A finger button in each hub of a pool cleaner's handle frees the lock that fixes the handle's place. All depths are taken inward from the hub's outer face. The button moves in a round recess 28.2 mm across at its mouth and 27.7 mm at the bottom. A flange at 20.6 mm depth, 26.4 mm across, forms the recess's floor. A coil spring stands on it, 21 mm outside, 18.6 mm inside and 19.6 mm long at rest; it pushes the button out with 8 N, and 12 N when pressed. Inside the spring a collar, 17.6 mm across, rises from the flange to 12.9 mm depth, where its lip leaves a 9 mm hole in the middle. The lock's hexagonal shank, about 9 mm across flats, comes up the middle and ends at 15.1 mm depth. The button must be joined to it so that both move together, 5.5 mm inward. Pressed fully, it should be flush. It lives in sun and pool water. Annual need: 40,000.

I shape the button as a domed cup, 27 mm across, with at least 0.3 mm of play all round in its recess. At rest its crown stands 5.5 mm proud of the hub, so it is flush when pressed. Its rim then meets the flange 20.6 mm down, which stops the travel without loading the lock.

The spring fits inside the skirt and pushes on a flat ring under the dome. A post in the middle, 7.3 mm thick at its root and 6.6 mm at its end, reaches down through the collar's hole to the shank's end. It is cored for a 2.9 mm thread-forming screw that comes up through the shank, so no fastener shows outside.

The dome would be thick between post and spring seat, and could sink on its visible face. A ring-shaped hollow there thins it to 3.5 mm or less. Over the spring's seat it stays 5 mm thick at the inner edge and 3.2 mm at the outer, so a ring may still sink there. If the first mouldings show one, pockets 1.5 mm deep in the seat, between ribs that carry the spring, thin that too. ASA keeps its colour in the sun. Everything inside opens toward the rim, so the button moulds in two halves, gated at the rim where the hub hides the mark. The hollow's walls, 2.7 mm deep, would scrape along the mould's core if they were straight, so each leans 1 degree, or 0.05 mm over its depth.

CAD program (CadQuery, mm):

```python
"""Hub button. Z points outward, and the hub's outer face lies at z = 229: a depth in the brief is 229 - z."""

import math

import cadquery as cq

SKIN = 2.5
PLAY = 0.3
PILOT = {2.9: 2.3, 3.5: 2.8, 4.2: 3.3}
HUB_FLOOR = 204
LOCK_TRAVEL = 5.5
BUTTON_TIP = 234.5
COLLAR_Y = (HUB_FLOOR + SKIN + PLAY, HUB_FLOOR + SKIN + PLAY + 1.6)


def lean(height, angle):
    """How far a drafted wall leans in over a height."""
    return height * math.tan(math.radians(angle))


LOCK_JOINT = COLLAR_Y[1] + LOCK_TRAVEL

top, r = BUTTON_TIP, 13.5
pocket_lean = lean(2.7, 1)

# Cored hole for a thread-forming screw; it narrows toward the tip
pilot_r = (PILOT[2.9] + 0.1) / 2
pilot_end_r = pilot_r - lean(top - 2 - LOCK_JOINT, 0.55)

# A profile of (radius, z) revolved about Z
result = (
    cq.Workplane("XZ")
    .moveTo(0, top)
    .threePointArc((7.5, top - 1.3), (r - 0.2, top - 4.6))
    .lineTo(r, LOCK_JOINT)
    .lineTo(r - 1.8, LOCK_JOINT)
    .lineTo(r - 2, top - 6.5)
    # drafted ring pocket under the crown
    .lineTo(8, top - 6.5)
    .lineTo(8 - pocket_lean, top - 3.8)
    .lineTo(3.6 + pocket_lean, top - 3.8)
    .lineTo(3.6, top - 6.5)
    # screw post and its pilot hole
    .lineTo(3.3, LOCK_JOINT)
    .lineTo(pilot_r, LOCK_JOINT)
    .lineTo(pilot_end_r, top - 2)
    .lineTo(0, top - 2)
    .close()
    .revolve(360, (0, 0, 0), (0, 1, 0))
)
```
